This frame rises 60 mm on links in a rack carrier, 300 of which are built a year, and bears 10.5 kN through a slewing ring that its motor turns with up to 400 Nm. Measured from the ring's axis and down from its seat, it meets the ring (370 bore, eight M8 and two 8 mm dowels on a 394 circle), four lift links on 20 mm pins at x ±185, y ±163, 40 down, and two guide links at x 148, y ±90, 78 down, all 12 thick with 1.5 mm bush flanges. The turning drive hangs 300 out at 235 degrees, its flange 11 down (pilot 50, four M6 on 76) and must slide 0.5 mm each way to set the mesh; a camera takes four M4, 44 square, at the centre, and a sheet guard wraps the rim. Everything passes a 588 mm opening with an 84 mm radius round the drive. Each pin is held by a keeper plate on its fork's outer face, with an M5 screw 16 above the pin. The deck also takes the table's zero switch (M8 x 1, 170 out at -61 degrees), two cable clips on M4 and an earthing strap on M5. With the frame down, the eye of the lift's connecting rod reaches to 31 below the seat at x -208, y -82.

Ring seat, drive pad and six forks at two depths have to hold their places to one another, so I make them one piece. At 300 a year a sand casting in A356, heat-treated to T6, needs only a pattern, and milling from both sides finishes the seats.

The deck is 10 mm thick and 541 across, with a bulge over the drive. Under the ring it thickens to 18, which gives the M8 screws thread enough in aluminium. Windows lighten the middle and leave a 90 mm bridge for the camera.

The forks hang down with 1.5 degrees of draft. Their slots are 17.4 wide for link, flanges and some float, between 12 mm cheeks. A lift pin puts 2.6 kN on 20 x 24 mm, only 5.5 MPa. The guide lugs take 400 / 0.18 = 2.2 kN each from the turning torque, so ribs brace them. The drive's pilot sits in a slot 51 long and 50 wide, which sets the mesh.

The model, in CadQuery:

```python
"""Lift frame, raised. z = 0 is the floor under the carrier, on the ring's axis; the ring's seat is at z = 293."""

import math
import cadquery as cq

SIDES = (-1, 1)
PITCH = {3: 0.5, 4: 0.7, 5: 0.8, 6: 1.0, 8: 1.25, 10: 1.5}
CLEAR = {3: 3.4, 4: 4.5, 5: 5.5, 6: 6.6, 8: 9.0, 10: 11.0}
PLATE = 12
SHEET = 2
BUSH_FLANGE = 1.5
FLOAT = 1.2
PIN_X = 185
PIN_Z = 253
PIN_D = 20
LINK_Y = 163
KEEPER_R = 16
KEEPER_OUT = 23
STROKE = 60
GUIDE_L = 150
EYE_R = 18
FORK = PLATE + BUSH_FLANGE + FLOAT  # from a link's middle to the middle of each cheek
GAP = 2 * FORK - PLATE
GRIP = 2 * FORK + PLATE
ROD_Y = -82
CROSS_X = 322
GUIDE_Y = 90
LUG_OUT = 27
GUIDE_Z = 185
ANCHOR_X = CROSS_X - LUG_OUT
GUIDE_PIN = (ANCHOR_X - math.sqrt(GUIDE_L**2 - (STROKE / 2) ** 2), GUIDE_Z + STROKE / 2)
GUARD_R = 273
GUARD_BULGE = 64
MODULE = 3
RING_TEETH = 176
PINION_TEETH = 24
PINION_ANGLE = 235
CENTRES = MODULE * (RING_TEETH + PINION_TEETH) / 2
FRAME_Z, FRAME_T, FRAME_GAP, RIB_X, RIB_T, PAD_Z, CAST_DRAFT = 293, 10, 0.3, 208, 12, 282, 1.5
SEAT_Z, FRAME_WINDOW, WINDOW_END, BRIDGE, ROD_RELIEF, GUARD_SCREW_Z, GUARD_SCREWS = 275, 155, 112, 90, (52, 268), FRAME_Z - FRAME_T / 2, (55, 110, 165)
INNER_R = 197
DOWEL_ANGLES = (90, 270)
DOWEL_IN = 11
MESH_SET = 0.5
FLAG_ANGLE = -61
ZERO_R = 170
TURN_PCD = 76
TURN_CLOCK = 15
TURN_PILOT = 50
SENSOR_PITCH = 44
CLIP_AT = ((20, -248), (-65, 233))
CLIP_SCREW = 11
CLIP_SCREWS = [(x, y + CLIP_SCREW) for x, y in CLIP_AT]
FRAME_EARTH = (50, -232)


def polar(r, angle):
    return cq.Vector(r * math.cos(math.radians(angle)), r * math.sin(math.radians(angle)), 0)


PINION_AT = polar(CENTRES, PINION_ANGLE)


def grid(pitch, at=(0, 0)):
    return [(at[0] + a * pitch[0] / 2, at[1] + b * pitch[1] / 2) for a in SIDES for b in SIDES]


def ring(r, count, first=0):
    return [polar(r, first + k * 360 / count) for k in range(count)]


def drop(r, bulge, z):
    """A circle about the turntable with a bulge round the pinion."""
    spread = math.degrees(math.acos((r - bulge) / CENTRES))
    first, last = PINION_ANGLE - spread, PINION_ANGLE + spread
    start, end = polar(r, first), polar(r, last)
    bulge_start, bulge_end = PINION_AT + polar(bulge, first), PINION_AT + polar(bulge, last)
    return (
        cq.Workplane(origin=(0, 0, z))
        .moveTo(start.x, start.y)
        .lineTo(bulge_start.x, bulge_start.y)
        .threePointArc(PINION_AT + polar(bulge, PINION_ANGLE), bulge_end)
        .lineTo(end.x, end.y)
        .threePointArc(polar(r, PINION_ANGLE + 180), start)
        .wire()
    )


def turned(*points):
    """A solid turned about z from its half section (r, z)."""
    return cq.Workplane("XZ").polyline(points).close().revolve(360, (0, 0, 0), (0, 1, 0))


def tapped(body, plane, d, depth):
    """A blind thread at the plane's origin, with its drill's run-out."""
    return (
        body.copyWorkplane(cq.Workplane(plane))
        .pushPoints([(0, 0)])
        .hole(d, depth)
        .pushPoints([(0, 0)])
        .hole(d - PITCH[d], depth + 2 * PITCH[d])
    )


FRAME_R, FRAME_BULGE = GUARD_R - SHEET - FRAME_GAP, GUARD_BULGE - SHEET - FRAME_GAP
FRAME_FORKS = [(a * PIN_X, b * LINK_Y, PIN_Z) for a in SIDES for b in SIDES] + [(GUIDE_PIN[0], b * GUIDE_Y, GUIDE_PIN[1]) for b in SIDES]
SLOT_OVER, GUIDE_OVER, SEAT_OVER, LUG_STOCK = EYE_R + 2, EYE_R + 12, KEEPER_OUT + 2, 2
RING_SCREWS = ring(INNER_R, 8, 22.5)
FRAME_CLAMPS = [polar(248, a) for a in (0, 70, 110, 180, 270, 300)]  # tooling holes


def guard_screws(inset):
    places = [(cq.Vector(0, 0, 0), GUARD_R, a) for a in GUARD_SCREWS] + [(PINION_AT, GUARD_BULGE, PINION_ANGLE)]
    return [
        cq.Plane(origin=at + polar(r - inset, a) + cq.Vector(0, 0, GUARD_SCREW_Z), xDir=(0, 0, 1), normal=polar(1, a))
        for at, r, a in places
    ]


def frame_windows():
    return (
        cq.Sketch()
        .circle(FRAME_WINDOW)
        .rect(2 * FRAME_WINDOW + 10, BRIDGE, mode="s")
        .push([(WINDOW_END + FRAME_WINDOW / 2, 0)])
        .rect(FRAME_WINDOW, 2 * FRAME_WINDOW + 10, mode="s")
        .reset()
        .vertices()
        .fillet(20)
        .reset()
    )


def frame_casting():
    """The lift frame with its faces at their finished size, before slots and holes."""
    under = FRAME_Z - FRAME_T
    deck = drop(FRAME_R, FRAME_BULGE, under).extrude(FRAME_T)
    windows = cq.Workplane(origin=(0, 0, under - 1)).placeSketch(frame_windows()).extrude(FRAME_T + 2, taper=2)
    seat = turned((INNER_R - 16, under), (INNER_R - 12, SEAT_Z), (INNER_R + 12, SEAT_Z), (INNER_R + 16, under))
    pad = turned((0, PAD_Z), (46, PAD_Z), (47, under), (0, under)).translate(PINION_AT)
    ribs = (
        cq.Workplane(origin=(0, 0, under))
        .pushPoints([(side * RIB_X, 0) for side in SIDES])
        .rect(RIB_T, 2 * LINK_Y)
        .extrude(PIN_Z + 3 - under, taper=CAST_DRAFT)
    )
    braces = (
        cq.Workplane(origin=(0, 0, under))
        .pushPoints([((RIB_X + GUIDE_PIN[0]) / 2, side * GUIDE_Y) for side in SIDES])
        .rect(RIB_X - GUIDE_PIN[0], RIB_T)  # braces the guide's lug
        .extrude(PIN_Z + 3 - under, taper=CAST_DRAFT)
    )
    wide, high = ROD_RELIEF[0] + 24, 20
    narrow = wide - 2 * high / math.tan(math.radians(60))
    relief = (
        cq.Workplane("YZ", origin=(-RIB_X, 0, 0))
        .polyline([
            (ROD_Y - wide / 2, ROD_RELIEF[1] - high),
            (ROD_Y + wide / 2, ROD_RELIEF[1] - high),
            (ROD_Y + narrow / 2, ROD_RELIEF[1]),
            (ROD_Y - narrow / 2, ROD_RELIEF[1]),
        ])
        .close()
        .extrude(RIB_T, both=True)  # the connecting rod's eye rises into it
    )
    casting = deck.cut(windows).union(seat).union(pad).union(ribs).union(braces).cut(relief)
    for x, y, z in FRAME_FORKS:
        casting = casting.union(fork_block(x, y, z))
    return casting


def fork_block(x, y, z):
    """A drafted lug that hangs from the frame's deck, with stock for its keeper's seat on the outer side and a flat tip for its riser."""
    top, out = FRAME_Z - FRAME_T - z, math.copysign(1, x)
    lean = math.tan(math.radians(CAST_DRAFT))
    heel = RIB_X + RIB_T / 2 + 1 - PIN_X if z == PIN_Z else 23
    front = (
        cq.Workplane("XZ", origin=(x, 0, z))
        .polyline([(-out * 23, top), (-out * 18, -19), (out * (heel - 4), -19), (out * heel, top)])
        .close()
        .extrude(LINK_Y + GRIP, both=True)
        .edges("|Y")
        .edges("<Z")
        .fillet(4)
    )
    side = (
        cq.Workplane("YZ", origin=(0, y, z))
        .polyline([(s * (GRIP / 2 + (LUG_STOCK if s * y > 0 else 0) + lean * h), h) for s, h in ((-1, top), (-1, -20), (1, -20), (1, top))])
        .close()
        .extrude(FRAME_R, both=True)
    )
    return front.intersect(side)


outside = (
    cq.Workplane(origin=(0, 0, SEAT_Z))
    .circle(2 * FRAME_R)
    .extrude(FRAME_Z - SEAT_Z)
    .cut(drop(FRAME_R, FRAME_BULGE, SEAT_Z).extrude(FRAME_Z - SEAT_Z))
)
frame = frame_casting().cut(outside)

for x, y, z in FRAME_FORKS:
    side = math.copysign(1, y)
    slot_top = z + (SLOT_OVER if z == PIN_Z else GUIDE_OVER)
    slot = cq.Workplane(origin=(x, y, slot_top - 60)).box(70 if z == PIN_Z else 110, GAP, 60, centered=(True, True, False))
    keeper_seat = cq.Workplane(origin=(x, y + side * (GRIP / 2 + 3), z + SEAT_OVER - 60)).box(80, 6, 60, centered=(True, True, False))
    pin = cq.Workplane("XZ", origin=(x, y, z)).circle(PIN_D / 2).extrude(GRIP / 2 + 2, both=True)
    keeper_screw = cq.Workplane("XZ", origin=(x, y + side * GRIP / 2, z + KEEPER_R)).circle(5 / 2).extrude(side * (PLATE + 1))
    frame = frame.cut(slot).cut(keeper_seat).cut(pin).cut(keeper_screw)

dowels = [polar(INNER_R, a) for a in DOWEL_ANGLES]
frame = (
    frame.copyWorkplane(cq.Workplane(origin=(0, 0, FRAME_Z)))
    .pushPoints(RING_SCREWS)
    .hole(8, FRAME_Z - SEAT_Z + 1)
    .pushPoints(dowels)
    .hole(8, DOWEL_IN)
    .pushPoints(dowels)
    .hole(7.8, DOWEL_IN + 0.5)
    .pushPoints([polar(ZERO_R, FLAG_ANGLE)])
    .hole(8, FRAME_T + 1)  # M8 x 1, for the zero switch
    .pushPoints(grid((SENSOR_PITCH, SENSOR_PITCH)) + CLIP_SCREWS)
    .hole(4, FRAME_T + 1)
    .pushPoints([FRAME_EARTH])
    .hole(5, FRAME_T + 1)
    .pushPoints(FRAME_CLAMPS)
    .hole(CLEAR[8], FRAME_T + 1)
    .pushPoints([PINION_AT + at for at in ring(TURN_PCD / 2, 4, TURN_CLOCK)])
    .hole(6, FRAME_T + 2)
    # The turning drive slides in it, to set 0.15 of backlash at the ring's marked high tooth.
    .pushPoints([PINION_AT])
    .slot2D(TURN_PILOT + 2 * MESH_SET, TURN_PILOT, PINION_ANGLE)
    .cutBlind(-FRAME_T - 2)
)
for plane in guard_screws(SHEET + FRAME_GAP):
    frame = tapped(frame, plane, 4, 10)

result = frame
```
